On the front of a machine switch, this piece surrounds two buttons, presses their rubber boot down and carries the emergency stop flap. Datum: its centre on the box's front wall, z outward, x to the right.

- Boot: rim 53 x 43 mm and 2 mm thick, lying on the box at z 7.8; squeeze it by a fifth. Its pockets are 24 x 36 mm, at x ±13.5.
- Two 2.9 mm screws at (0, ±18.5), heads at z 12.
- Flap: 58 x 50 mm outside, 54.6 x 46.6 mm inside. Shut, its edge lies at z 11 and must be stopped there under a 100 N blow.
- Hinge: steel pin, 2 x 30 mm, along y at x -35, z 8, held here. The flap's knuckle fills y ±12.1.
- Latch: a sprung tongue 4 mm wide, its tip at x 32.5 and its top at z 31.9, must hook under something here. The flap's loop leaves an opening from x 28.9 to 37.7, y ±13.7.
- Yellow, outdoors. 50,000 a year.

Squeezing a 2 mm rim by a fifth leaves 1.6 mm, so the underside of the face lies at z 9.4. The face is 2.6 mm thick there and spreads the load of only two screws over the whole rim.

PA6 is tough enough for a flap that is struck shut. The blow lands on a shoulder at z 11 that runs round the piece. Inside it a low rim enters the flap with 0.3 to 0.4 mm of play, so sawdust has no straight way in.

The catch is a plate 26 mm wide that stands up through the flap's loop. Its draft thins it from 2.4 mm at the box to 1.7 mm at the end of the notch and 1.6 mm at the top. Its notch ends at z 33, 1.1 mm above the tongue, so the latch drops in without an exact fit. Above the notch 5 mm of material remains.

The hinge pin is pressed into 1.9 mm holes in two lugs, and the flap turns on it. The piece is injection moulded; one slide forms the catch's window, and two pins form the hinge holes.

CAD program (FreeCAD, mm):

```python
"""Frame."""

import math
import FreeCAD as App
import Part
from FreeCAD import Vector

DRAFT = 0.6
PLAY, PRESS = 0.2, 0.1
CLEAR = 3.2
FRAME_W, FRAME_H, FRAME_R, FRAME_WALL = 58, 50, 2.5, 1.7
FRAME_UNDER, FRAME_STEP, FRAME_FACE, FRAME_RIM = 9.4, 11, 12, 13
FRAME_SCREWS = [(0, -18.5), (0, 18.5)]
BUTTON_X = 13.5
BUTTONS = [(-BUTTON_X, 0), (BUTTON_X, 0)]
POCKET_W = 24
POCKET_H = 36
POCKET_R = 5
HINGE_X = -35
HINGE_Z = 8
HINGE_D = 7
HINGE_L = 30
HINGE_PIN = 2
LUG_T = 2.6
CATCH_X, CATCH_T, CATCH_W, CATCH_TOP, CATCH_WINDOW, WINDOW_TOP, NOTCH_TOP = 29.2, 2.4, 26, 38, 17, 27, 33


def outline(w, h, r, z, at):
    """The wire of a rounded rectangle, centred on at."""
    x, y = w / 2 - r, h / 2 - r
    corners = [Vector(at[0] + i * x, at[1] + j * y, z) for i, j in ((1, 1), (-1, 1), (-1, -1), (1, -1))]
    if not r:
        return Part.makePolygon(corners + corners[:1])
    arcs = [Part.makeCircle(r, c, Vector(0, 0, 1), 90 * i, 90 * i + 90) for i, c in enumerate(corners)]
    edges = []
    for i, arc in enumerate(arcs):
        following = arcs[(i + 1) % 4]
        edges += [arc, Part.makeLine(arc.valueAt(arc.LastParameter), following.valueAt(following.FirstParameter))]
    return Part.Wire(edges)


def block(w, h, r, z0, z1, at=(0, 0), taper=DRAFT):
    """A rounded rectangle at z0, narrowing by the draft toward z1."""
    start = outline(w, h, r, z0, at)
    if not taper:
        return Part.Face(start).extrude(Vector(0, 0, z1 - z0))
    inset = abs(z1 - z0) * math.tan(math.radians(taper))
    end = outline(w - 2 * inset, h - 2 * inset, r - inset if r else 0, z1, at)
    return Part.makeLoft([start, end], True, True)


def catch_window():
    """The opening between the legs of the catch, and the notch that takes the latch."""
    half = CATCH_WINDOW / 2
    side = [(half, 0), (half, WINDOW_TOP), (3.6, WINDOW_TOP), (3.5, NOTCH_TOP - 2.5), (2.8, NOTCH_TOP)]
    points = [Vector(FRAME_W / 2 - 1, y, z) for y, z in side + [(-y, z) for y, z in reversed(side)]]
    window = Part.Face(Part.makePolygon(points + points[:1])).extrude(Vector(5, 0, 0))
    corners = [e for e in window.Edges if e.BoundBox.XLength > 1 and e.CenterOfMass.z > WINDOW_TOP + 1]
    return window.makeFillet(1.2, corners)


inside_w, inside_h = FRAME_W - 2 * FRAME_WALL, FRAME_H - 2 * FRAME_WALL

catch = block(CATCH_T, CATCH_W, 0, 0, CATCH_TOP, (CATCH_X + CATCH_T / 2, 0))
top_corners = [e for e in catch.Edges if e.CenterOfMass.z > CATCH_TOP - 0.01 and abs(e.CenterOfMass.y) > 1]
catch = catch.makeFillet(5, top_corners)
catch = catch.fuse(block(CATCH_T, CATCH_W, 0, 0, FRAME_STEP - 1, (CATCH_X + 0.2, 0))).removeSplitter()
catch = catch.cut(catch_window())

frame = catch.fuse(block(FRAME_W, FRAME_H, FRAME_R, 0, FRAME_STEP)).removeSplitter()
rim = block(inside_w - 0.8, inside_h - 0.6, 1.2, FRAME_STEP, FRAME_RIM, taper=8)  # rim that enters the flap
frame = frame.fuse(rim).removeSplitter()
frame = frame.cut(block(inside_w - 3, inside_h - 3, 0.6, FRAME_RIM, FRAME_FACE))
frame = frame.cut(block(inside_w, inside_h, 1, 0, FRAME_UNDER))
frame = frame.cut(block(1.2, CATCH_W, 0, 0, FRAME_UNDER, (inside_w / 2, 0)))  # thins the wall behind the catch, to 3.7 at its legs and 1.1 between them
for at in BUTTONS:
    frame = frame.cut(block(POCKET_W + PLAY, POCKET_H + PLAY, POCKET_R, FRAME_UNDER, FRAME_RIM, at, 0))
for x, y in FRAME_SCREWS:
    frame = frame.cut(Part.makeCylinder(CLEAR / 2, FRAME_FACE - FRAME_UNDER, Vector(x, y, FRAME_UNDER)))

reach = HINGE_D / 2 - HINGE_X - FRAME_W / 2 + 1
middle = 1 - (FRAME_W + reach) / 2
for j in (-1, 1):
    lug = block(reach, LUG_T, 0, 0, FRAME_STEP - 0.1, (middle, j * (HINGE_L - LUG_T) / 2))
    outer = [e for e in lug.Edges if e.CenterOfMass.z > FRAME_STEP - 0.2 and e.CenterOfMass.x < middle - 1]
    frame = frame.fuse(lug.makeFillet(3, outer))
frame = frame.fuse(block(reach - 0.4, HINGE_L - LUG_T, 0, 0, FRAME_WALL, (middle, 0))).removeSplitter()
pin = Part.makeCylinder((HINGE_PIN - PRESS) / 2, 2 * HINGE_L, Vector(HINGE_X, -HINGE_L, HINGE_Z), Vector(0, 1, 0))
frame = frame.cut(pin)

result = frame.removeSplitter()
Part.show(result)
```
